- Half of a free-running wheel that supports a small robot's track midway between its end wheels.
- Dimensions from the wheel axis, in mm.
- The track's pins pass 34.9 above and below the axis; its knuckles have 2 radius and roll on the wheel.
- A matching disc lies 18 away, joined by three M3-threaded pillars, 4.7 across flats, 16 off the axis at 120°.
- A flanged ball bearing sits in the centre: 10 outside diameter, 2.4 long behind a flange of 11.2. The flange rests on the face away from the pillars.
- Track guide horns run between the discs, 0.3 from each.
- A knock puts 46 N on the wheel, possibly all on one disc.
- Used on floors and short grass.
- 4,000 a year, without dedicated press tools.

The track needs a rim at 34.9 − 2 = 32.9 mm radius, so this is a plain disc 65.8 mm across that touches both runs. It needs no teeth, since it only supports. Laser-cut 5052-H32 sheet, 1.9 mm thick, gives the outline without a press tool.

The bearing hole is reamed to 9.99 mm after cutting, for a light press that does not squeeze the thin ring. The sheet holds 1.9 mm of the bearing's 2.4 mm body, and the flange sets its depth.

Three pillar holes of 3.1 mm leave 0.1 mm of play round the M3 screws, too much to line up two bearings. So the wheel is put together on its axle, which sets both discs in line before the pillar screws are tightened. Each pillar stands on a spoke, its axis 5 mm from the nearest window edge, so a screw head 5.5 mm across has full support. The three windows take out mass and leave a 5.9 mm rim.

The part in FreeCAD (millimetres):

```python
"""Road wheel disc."""

import math

import FreeCAD as App
import Part
from FreeCAD import Vector

PITCH = 10.4
KNUCKLE_R = 2
TEETH = 21  # on the track's end wheels, whose pitch radius this wheel shares; this disc itself is plain
PITCH_R = PITCH / 2 / math.sin(math.pi / TEETH)
WHEEL_R = PITCH_R - KNUCKLE_R  # the rim carries the knuckles
DISC_T = 1.9  # the stock gauge nearest to 2 mm
SPOKES = 3
SPOKE_WINDOW_IN, SPOKE_WINDOW_OUT, SPOKE_WINDOW_W, SPOKE_WINDOW_R = 13, 27, 33, 2
PILLAR_CIRCLE_R = 16
PILLAR_HOLE_D = 3.1  # jig-drilled close to the M3 screws
BEARING_SEAT_D = 9.99  # a light press, as the thin rings ask; a collar on the axle and a washer at its end keep the bearings from working out


def polar(r, degrees):
    return r * math.cos(math.radians(degrees)), r * math.sin(math.radians(degrees))


def spoke_window():
    """The window that lies opposite the spoke on +x."""
    corner = Vector(-SPOKE_WINDOW_IN - SPOKE_WINDOW_OUT, -SPOKE_WINDOW_W / 2, 0)
    window = Part.makeCylinder(SPOKE_WINDOW_OUT, DISC_T).common(
        Part.makeBox(SPOKE_WINDOW_OUT, SPOKE_WINDOW_W, DISC_T, corner)
    ).Solids[0]
    upright = [e for e in window.Edges if e.BoundBox.ZLength > DISC_T / 2]
    return window.makeFillet(SPOKE_WINDOW_R, upright)


bore = BEARING_SEAT_D
pillar_hole = PILLAR_HOLE_D

disc = Part.makeCylinder(WHEEL_R, DISC_T)
window = spoke_window()
for k in range(SPOKES):
    angle = k * 360 / SPOKES
    disc = disc.cut(window.rotated(Vector(0, 0, 0), Vector(0, 0, 1), angle))
    disc = disc.cut(Part.makeCylinder(pillar_hole / 2, DISC_T, Vector(*polar(PILLAR_CIRCLE_R, angle), 0)))
disc = disc.cut(Part.makeCylinder(bore / 2, DISC_T))

result = disc
Part.show(result)
```
